A hand prosthesis has a nylon wheel on its forearm that the wearer turns with a flat key to tighten the drive. A screw in the middle of the wheel needs covering.

- The seat is a round hole 11.0 mm across and 2.4 mm deep, milled true. Heights count from its floor.
- The screw's domed head stands in the centre of that floor, 5.7 mm across and 1.65 mm high. The cover must not rest on it.
- A table top can come as near as 3.2 mm above the floor. It must not touch the part, or it could push the wheel in and release it.
- The key's two legs come down beside the seat, 6 mm from the axis when the key is centred. They stand in a slot 1.8 mm wide, which runs right across the wheel and cuts the seat's wall down to 1.3 mm above the floor.
- A thumb may press on it with about 10 N.
- It must stay in place through rain and knocks without a fastener of its own.
- 400 a year.

The cover has to hold itself in a nylon hole, so I make it a knurled plug. It is 11.08 mm over the knurl in an 11.0 mm seat, and the ridges bite into the softer nylon. Aluminium 6061 is hard enough for that and turns quickly from bar, and 400 a year does not justify a mould.

The plug is 2.4 mm high, exactly the seat's depth, so its face ends level with the seat's edge, 0.8 mm below a table top. From beneath it is hollowed 7 mm wide and 1.8 mm deep. That clears the screw head by 0.15 mm above and 0.65 mm all round, and leaves a face 0.6 mm thick. The rim round the hollow is 2 mm thick, which backs up the knurl.

With a radius of 5.54 mm it clears the legs of a centred key by 0.46 mm. A key that slides along its slot meets the plug's side and stops there. The slot takes a tenth of the seat's wall from the knurl, but only over the top 1.1 mm; below that the wall is whole. Both outer edges have a 0.2 mm chamfer, which leads the plug in. The face is lacquered black.

The model, in CadQuery:

```python
"""Wheel button. A knurled plug over the wheel's screw.

Drawn upside down: z = 0 is the seat's floor, and the outer face lies at z = -2.4.
The plain cylinder is the size over the knurl; its ridges are not drawn.
"""

import cadquery as cq

KNURL = 0.08
BUTTON_D = 11
PLUG_D, PLUG_H, PLUG_EDGE, PLUG_ROOM = BUTTON_D + KNURL, 2.4, 0.2, (7, 1.8)  # hollow for the screw's head

button = (
    cq.Workplane("XY")
    .circle(PLUG_D / 2)
    .extrude(-PLUG_H)
    .edges("%CIRCLE")
    .chamfer(PLUG_EDGE)
    .faces(">Z")
    .workplane()
    .hole(PLUG_ROOM[0], PLUG_ROOM[1])
)

result = button
```
